Rotating top of a drone's outrunner motor: it joins a steel magnet ring, a shaft and a propeller mount. Heights are from the motor's mounting face, in mm.

- Shaft: 6.03 diameter, pressed in; its head seats on the bell at 22.
- Propeller mount: 24 across, on the same face, four M3 on a 12 circle.
- Ring: bore 53.3 JS7, outside 56, upper end at 17.5. It has no other drive and must hold from 0 to 55 °C and when hot from running.
- Magnets inside the ring end at 14.3.
- Stator below: 49 across up to 14; windings up to 16 within radius 23.
- A preload washer, 6.2 x 8.2, needs a face at 16.3 round the shaft.
- Torque 0.98 N m at peak, up to 6,000 rpm. The shaft takes the propeller's 40 N of thrust.
- Cooling air must get through.
- 300 a year.

The bell has to run true and pass 0.98 N m to a ring held by its fit alone. It is turned from 7075, so that spigot and shaft bore share one axis; the windows are milled afterwards.

The spigot is 53.36 mm js7, 0.03 to 0.09 mm tight in the ring. Aluminium grows more than steel, so the joint tightens as the motor warms. The spigot is 3.2 mm long and ends where the magnets begin. Its 50.8 mm bore clears the stator by 0.9 mm. A 56 mm rim stops the ring.

The underside at 17.6 mm clears the windings by 1.6 mm. The web is 4.4 mm thick at the hub, enough for M3 threads, and thins outward. Six spokes, 4.5 mm wide, leave large air windows; peak torque is only 0.98 / 0.0267 = 37 N at the ring.

An 8 mm boss reaches down to 16.3 mm for the preload washer.

The model, in FreeCAD:

```python
"""Bell."""

import math
import FreeCAD as App
import Part
from FreeCAD import Vector

M3 = 3
LEAD_IN = 0.3
BELL_PCD = 12
TOWER_H = 15.5
BEARING_BORE = 6
MOTOR_D = 56
RING_BORE = 53.3
RING_TOP = 17.5
SPIGOT_Z, SPIGOT_BORE, BELL_UNDER, BELL_RIM, BELL_TOP, BELL_HUB_D, BELL_BOSS_D = 14.3, 50.8, 17.6, 19, 22, 26, 8
SPOKES, SPOKE_W, BELL_WINDOW_R, BELL_WINDOW_FILLET = 6, 4.5, (14, 24.5), 2.2
RING_TIGHT = 0.06
PRELOAD_GAP = 0.8  # a wave washer under the bell preloads both bearings, from 0.6 to 1.4
BELL_BOSS_Z = TOWER_H + PRELOAD_GAP


def polar(r, angle):
    return r * math.cos(math.radians(angle)), r * math.sin(math.radians(angle))


CUP_SCREWS = [polar(BELL_PCD / 2, 45 + 90 * k) for k in range(4)]


def half_section(*corners):
    """The section of a round piece, from (diameter, height) corners."""
    points = [Vector(d / 2, 0, z) for d, z in corners]
    return Part.Face(Part.makePolygon(points + points[:1]))


spigot, c = RING_BORE + RING_TIGHT, LEAD_IN

# One window between two spokes, centred on +x
r_in, r_out = BELL_WINDOW_R
a_in, a_out = [180 / SPOKES - math.degrees(math.asin(SPOKE_W / 2 / r)) for r in BELL_WINDOW_R]
p1, p2 = Vector(*polar(r_in, -a_in), 0), Vector(*polar(r_out, -a_out), 0)
p3, p4 = Vector(*polar(r_out, a_out), 0), Vector(*polar(r_in, a_in), 0)
outline = Part.Wire([
    Part.LineSegment(p1, p2).toShape(),
    Part.Arc(p2, Vector(r_out, 0, 0), p3).toShape(),
    Part.LineSegment(p3, p4).toShape(),
    Part.Arc(p4, Vector(r_in, 0, 0), p1).toShape(),
])
window = Part.Face(outline).extrude(Vector(0, 0, BELL_TOP))
window = window.makeFillet(BELL_WINDOW_FILLET, [e for e in window.Edges if e.BoundBox.ZLength > BELL_TOP / 2])
windows = [window.rotated(Vector(0, 0, 0), Vector(0, 0, 1), k * 360 / SPOKES) for k in range(SPOKES)]

bell = half_section((BEARING_BORE, BELL_BOSS_Z), (BELL_BOSS_D, BELL_BOSS_Z), (BELL_BOSS_D, BELL_UNDER), (SPIGOT_BORE, BELL_UNDER), (SPIGOT_BORE, SPIGOT_Z),
                    (spigot - 2 * c, SPIGOT_Z), (spigot, SPIGOT_Z + c), (spigot, RING_TOP), (MOTOR_D, RING_TOP), (MOTOR_D, BELL_RIM - 0.5), (RING_BORE, BELL_RIM),
                    (BELL_HUB_D, BELL_TOP), (BEARING_BORE, BELL_TOP)).revolve(Vector(0, 0, 0), Vector(0, 0, 1), 360)
screws = [Part.makeCylinder(M3 / 2, BELL_TOP - BELL_UNDER, Vector(x, y, BELL_UNDER)) for x, y in CUP_SCREWS]
bell = bell.cut(windows + screws)

result = bell
Part.show(result)
```
